The user's delivery pipe screws onto this fitting at the top of a pump. Below it is a plastic socket with a G1 1/4 female thread, from 3 to 18.5 mm under its top face. Above the thread the socket widens to 45 mm for a seal. A steel hoop, 50 mm inside and 54 outside, is pressed round the socket flush with its top, and the fitting must keep it from creeping off. The pipe's thread is G1 female, and the fitting should end about 40 mm above the socket's face. Clean water passes at 60 L/min and up to 8 bar. The fitter uses a spanner. Quantity: 20,000 a year.

Two outside threads and a through bore suit an injection moulding in PP-GF30, with cores from both ends that meet inside.

The lower thread is 17 mm long. Its first 2.8 mm is left plain for a 41.5 x 2 O-ring, which the socket squeezes by over 20%. A collar 51.8 across lands on the socket's face, so the thread has a hard stop and the seal's squeeze doesn't depend on torque. The collar also covers the hoop's inner edge by 0.9 mm and keeps it down.

Eight flats, 41 mm across, give the spanner a grip in tight corners. Above them is 22 mm of G1 thread.

The bore narrows from 34 to 25 mm, where 60 L/min runs at 2 m/s. Under the upper thread's root at least 2.2 mm of wall remains; the end load of 695 N gives about 3.5 MPa there.

The part in CadQuery (millimetres):

```python
"""Outlet fitting. G1 male outlet with eight spanner flats; z = 0 under its collar."""

import math
import cadquery as cq

G1 = 33.25
G114 = 41.91
ROOF = [(60, 97), (-31, 97, 15), (-104, 123.5, 110), (-165, 102, 70), (-210, 63)]
OUTLET_Z = 139
FITTING_Z = ROOF[0][1] + 1.5
FITTING_L = 17

top, flats = OUTLET_Z - FITTING_Z, 14

section = (
    cq.Sketch()
    .polygon([
        (0, 0), (25.9, 0), (25.75, 3.5), (22.5, 3.8), (22, 5.5), (19.2, 5.5),
        (19, flats + 4), (G1 / 2, flats + 4), (G1 / 2, top - 1), (G1 / 2 - 1, top),
        (0, top), (0, 0),
    ])
    .vertices(cq.selectors.NearestToPointSelector((25.75, 3.5, 0)))
    .fillet(1.5)
    .reset()
    .vertices(cq.selectors.NearestToPointSelector((19, flats + 4, 0)))
    .fillet(1.5)
    .reset()
)
fitting = cq.Workplane("XZ").placeSketch(section).revolve(360, (0, 0, 0), (0, 1, 0))

octagon = (
    cq.Workplane("XY", origin=(0, 0, 3))
    .polygon(8, 41 / math.cos(math.pi / 8))
    .extrude(flats - 3, taper=1)
    .rotate((0, 0, 0), (0, 0, 1), 10)
)
peg = cq.Workplane("XY").circle(G114 / 2).extrude(-FITTING_L)
bore = (
    cq.Workplane("XZ")
    .polyline([(0, -FITTING_L), (17, -FITTING_L), (16.6, 9), (12.5, 16), (12.9, top), (0, top)])
    .close()
    .revolve(360, (0, 0, 0), (0, 1, 0))
)

result = fitting.union(octagon).union(peg).cut(bore)
```
